This wheel drives a slender pinion shaft with 6.5 N m at stall, inside a servo's greased gearbox. A 25-tooth pinion of module 0.4 and shift +0.3 turns it from 19.6 mm away, with teeth from z = -0.5 to 5.3. The shaft it drives has a 6.025 mm seat from z = 7.5 to 24.5, where larger teeth begin. Its lower journal runs in a fixed post, 12 mm across, that rises on the same axis to z = 7 and carries an 8 mm shim up to z = 7.5. Over the driving pinion a 13 mm shim begins at z = 5.5, and above that a 16 mm gear turns on the same axis as the driving pinion. Another gear lies just below z = -0.5. Yearly need: 1,000.

The teeth are down at the driving pinion while the shaft's seat starts above the post, so the wheel has to reach over the post. It does so with a bell, 13 mm inside and 8 mm deep, which clears the post by 0.5 mm all round. A 1.5 mm wall and a 3 mm roof join it to the hub.

The hub is 12 mm across and runs up to the shaft's teeth. That gives 16.5 mm of bore on the seat and stiffens a shaft that is only 6 mm thick. At 0.025 mm tight it holds an estimated 35 N m, and 10 N m at the loosest fit, so it needs no key for 6.5 N m.

The centres give 73 teeth; their shift of -0.3 balances the pinion's. The face is 5 mm, which stays under the shim. The steel is 16MnCr5, turned in one piece, hobbed, carburised and ground in the bore, with 0.5 mm radii where bell, hub and disc meet.

The part in CadQuery (millimetres):

```python
"""Second wheel."""

import math
import cadquery as cq

PRESSURE_ANGLE = 20
WHEEL_2 = (0.4, 73, -0.3, 0.03)  # module, teeth, shift, backlash
FACE_1 = 3.5
FACE_2 = 5
FACE_4 = 18
GEAR_GAP = 0.5
SHIM_T = 0.5
LEAD_IN, FINE_LEAD_IN = 0.3, 0.2


def tip_d(gear):
    module, teeth, shift, _ = gear
    return module * (teeth + 2 + 2 * shift)


def root_d(gear):
    module, teeth, shift, _ = gear
    return module * (teeth - 2.5 + 2 * shift)


DECK_Z = 51.5
WHEEL_1_Z = DECK_Z + SHIM_T
WHEEL_2_Z = WHEEL_1_Z + FACE_1 + GEAR_GAP
MIDDLE_SHIM_Z = WHEEL_2_Z + FACE_2 + GEAR_GAP
PINION_4_Z = MIDDLE_SHIM_Z + SHIM_T
WHEEL_4_Z = PINION_4_Z + GEAR_GAP
HUB_TOP = WHEEL_4_Z + FACE_4
POST_TOP = 63
HUB_D, BELL_D, BELL_WALL, BELL_ROOF = 12, 13, 1.5, 3  # the second wheel's hub stands on a bell over the post
BELL_DEPTH = POST_TOP + SHIM_T + GEAR_GAP - WHEEL_2_Z
BELL_OUTSIDE, BELL_H = BELL_D + 2 * BELL_WALL, BELL_DEPTH + BELL_ROOF
HUB_2_BORE = 6
ROOT_R = 0.5  # at the foot of a hardened hub or journal


def flank(gear, radii):
    """(radius, angle from the tooth's middle) along an involute flank."""
    module, teeth, shift, backlash = gear
    pitch_r, alpha = module * teeth / 2, math.radians(PRESSURE_ANGLE)
    thickness = module * (math.pi / 2 + 2 * shift * math.tan(alpha)) - backlash
    rolls = [math.acos(pitch_r * math.cos(alpha) / r) for r in radii]
    return [(r, thickness / 2 / pitch_r + math.tan(alpha) - alpha - math.tan(a) + a) for r, a in zip(radii, rolls)]


def polar(r, angle):
    return r * math.cos(angle), r * math.sin(angle)


def tooth_gap(gear, length):
    """The gap beside a tooth on +x; the hob leaves a fillet at each root"""
    module, teeth, _, _ = gear
    root, tip, pitch = root_d(gear) / 2, tip_d(gear) / 2, 2 * math.pi / teeth
    side = flank(gear, [root + (tip + 0.05 - root) * (k / 5) ** 1.5 for k in range(6)])
    near = [polar(r, a) for r, a in side]
    far = [polar(r, pitch - a) for r, a in reversed(side)]
    return (
        cq.Workplane("XY")
        .moveTo(*near[0])
        .spline(near[1:], includeCurrent=True)
        .lineTo(*polar(tip + module, pitch / 2))
        .lineTo(*far[0])
        .spline(far[1:], includeCurrent=True)
        .threePointArc(polar(root, pitch / 2), near[0])
        .close()
        .extrude(length)
    )


def tooth_gaps(gear, length):
    _, teeth, _, _ = gear
    gap = tooth_gap(gear, length).val()
    return cq.Workplane("XY").polarArray(0, 0, 360, teeth).eachpoint(lambda loc: gap.moved(loc))


def turned(profile, roots):
    """A round piece from its half section, as (diameter, z); roots: the corners that are rounded."""

    def is_root(edge):
        return any(
            abs(2 * edge.radius() - d) < 1e-3 and abs(edge.Center().z - z) < 1e-3 for d, z in roots
        )

    return (
        cq.Workplane("XZ")
        .polyline([(d / 2, z) for d, z in profile])
        .close()
        .revolve(360, (0, 0, 0), (0, 1, 0))
        .edges("%CIRCLE")
        .filter(is_root)
        .fillet(ROOT_R)
    )


length = HUB_TOP - WHEEL_2_Z
wheel_d = tip_d(WHEEL_2)
outside = [
    (wheel_d - 2 * FINE_LEAD_IN, 0),
    (wheel_d, FINE_LEAD_IN),
    (wheel_d, FACE_2 - FINE_LEAD_IN),
    (wheel_d - 2 * FINE_LEAD_IN, FACE_2),
    (BELL_OUTSIDE, FACE_2),
    (BELL_OUTSIDE, BELL_H - LEAD_IN),
    (BELL_OUTSIDE - 2 * LEAD_IN, BELL_H),
    (HUB_D, BELL_H),
    (HUB_D, length - LEAD_IN),
    (HUB_D - 2 * LEAD_IN, length),
]
inside = [
    (HUB_2_BORE + 2 * LEAD_IN, length),
    (HUB_2_BORE, length - LEAD_IN),
    (HUB_2_BORE, BELL_DEPTH),
    (BELL_D, BELL_DEPTH),
    (BELL_D, LEAD_IN),
    (BELL_D + 2 * LEAD_IN, 0),
]
roots = [(BELL_OUTSIDE, FACE_2), (HUB_D, BELL_H), (BELL_D, BELL_DEPTH)]

result = turned(outside + inside, roots).cut(tooth_gaps(WHEEL_2, length))
```
